A 69 kg vacuum pump with its motor stands in the gap between two tanks of a lifting beam. It needs a floor.

Datum: the middle of the gap, on the beam's centre line; x runs along the beam, y across.
- Below: two steel rails along x, with flat tops from 54 to 64 mm either side of the centre line. The floor is fixed to them for good and should tie them together.
- The gap is 690 mm long.
- The pump set reaches from x = -328 to 332 mm. Its two feet are 70 × 180 mm, centred at x = -21 and 192 mm.
- Each foot is held by two M8 screws at y = ±78 mm, put in from below with 16 mm washers. The rails may be 1 mm out after welding.
- One M4 thread at x = -262, y = -68 mm holds a cable clip.
- Steady shaking; outdoors.
- 20 a year.

A flat plate is enough, because the feet lie right across both rails and the weight goes straight down into them. I laser-cut it from 10 mm S235.

It is 676 mm long. That ties the rails along nearly the whole gap and covers the pump set's full length, while 7 mm stays free at each end for fitting between the tanks. The width is 180 mm, the same as the feet.

The four screw holes lie outside the rails. A 16 mm washer at 78 mm leaves 6 mm to the rail's side, so a key can reach the screw head from below. The holes are 10 mm for M8 screws, which takes up 1 mm of error on each side.

The M4 hole for the cable clip is tapped through the plate. Its edge is only 2 mm from the rail's outer side, so an unbroken 4 mm weld along that side would run over the thread from below. I weld the plate to the outer side of both rails, and stop the seam 15 mm short of the hole on either side of it. That still leaves 642 mm of seam on that rail. The weld is 4 mm wide at most: with a rail 1 mm out, that leaves 1 mm to the washers. The program carries these limits as a note, since it draws no welds.

The model, in CadQuery:

```python
"""Pump seat."""

import cadquery as cq

SIDES = (-1, 1)
M4 = 4

PLATE = 10
SEAT_LENGTH, SEAT_WIDTH, SEAT_SCREW_Y = 676, 180, 78
FOOT_OFFSET = 23
SEAT_CLIP = (-262, -68)  # holds the motor's lead on its way under the fan cowl
# Weld to the rails' outer sides from below, 4 wide at most to clear the washers; stop the seam 15 short of the clip's hole on either side.
CYLINDER_X = 105
COVER = 35
COVER_PILOT = 4
HOUSING_LENGTH = 87
MOTOR_Z = COVER_PILOT - COVER - HOUSING_LENGTH
HOUSING_FOOT_Z, CYLINDER_FOOT_Z = 15, 110
FOOT_X = [CYLINDER_X + z - FOOT_OFFSET for z in (MOTOR_Z + HOUSING_FOOT_Z, CYLINDER_FOOT_Z)]

result = (
    cq.Workplane("XY")
    .box(SEAT_LENGTH, SEAT_WIDTH, PLATE, centered=(True, True, False))
    .edges("|Z")
    .fillet(5)
    .faces(">Z")
    .workplane(origin=(0, 0, PLATE))
    .pushPoints([(x, s * SEAT_SCREW_Y) for x in FOOT_X for s in SIDES])
    .hole(10)
    .faces(">Z")
    .workplane(origin=(0, 0, PLATE))
    .pushPoints([SEAT_CLIP])
    .hole(M4)
)
```
